In a robot vacuum, dirt passes from a fixed throat into a removable bin. This seal closes the joint between them.

- Both openings are 70 x 13 mm and line up. The throat's corners have a radius of 2 mm.
- With the bin latched, the two flat faces stand 2 mm apart. The bin's face leans slightly, so the gap runs from 1.85 mm above to 2.1 mm below. Under the opening, the bin's sill and the edge of its floor stand up to 0.4 mm proud of that face and leave a gap of only 1.7 mm.
- The throat's flat face reaches 9 mm beyond the opening at each side, 6.4 mm below it and 16 mm above it.
- The seal stays on the bin, which slides straight against the throat, often daily, pushed by hand.
- Suction is 3 kPa in cleaning and may reach 12 kPa while the bin is emptied; dust and grit pass through.

Quantity: 60,000 a year.

The bin arrives square to the throat, so a face seal is enough and nothing has to slide along it. The gap varies by 0.4 mm, from 1.7 mm at the bin's sill to 2.1 mm beside it, which a soft material must absorb. I use a flat foam frame cut from 3 mm sheet. In the 2 mm gap it is squeezed by about a third, and it stays between 29 and 38 % over the leaning face and reaches 43 % on the sill.

The opening matches the throat at 70 x 13 mm with 2 mm corners, so no edge stands in the dirt's way. The frame is 7 mm wide at the sides and top. Below, the throat's face offers only 6.4 mm, so the frame is 6 mm there. Outside it measures 84 x 26 mm. One cut of a steel-rule die makes it, with no mould.

Nothing in the frame's shape holds it to the bin: plain foam would drop off when the bin is drawn out. I therefore use foam sheet with a self-adhesive back, by which the frame is stuck to the bin's face. The die cuts foam and adhesive together, and the frame is the same either way round, so the adhesive may be on either side of the sheet as it is cut.

CAD program (CadQuery, mm):

```python
"""Throat gasket. x runs across and y up; z = 0 lies on the bin. The opening's middle is at x = 4, y = 33.5."""

import cadquery as cq

THROAT_X = (-31, 39)
THROAT_Z = (27, 40)

thickness = 3  # foam sheet; its self-adhesive back is at z = 0


def rect(x0, x1, y0, y1, r):
    return (
        cq.Workplane("XY", origin=(x0, y0, 0))
        .box(x1 - x0, y1 - y0, thickness, centered=False)
        .edges("|Z")
        .fillet(r)
    )


sheet = rect(THROAT_X[0] - 7, THROAT_X[1] + 7, THROAT_Z[0] - 6, THROAT_Z[1] + 7, 2)
result = sheet.cut(rect(*THROAT_X, *THROAT_Z, 2))
```
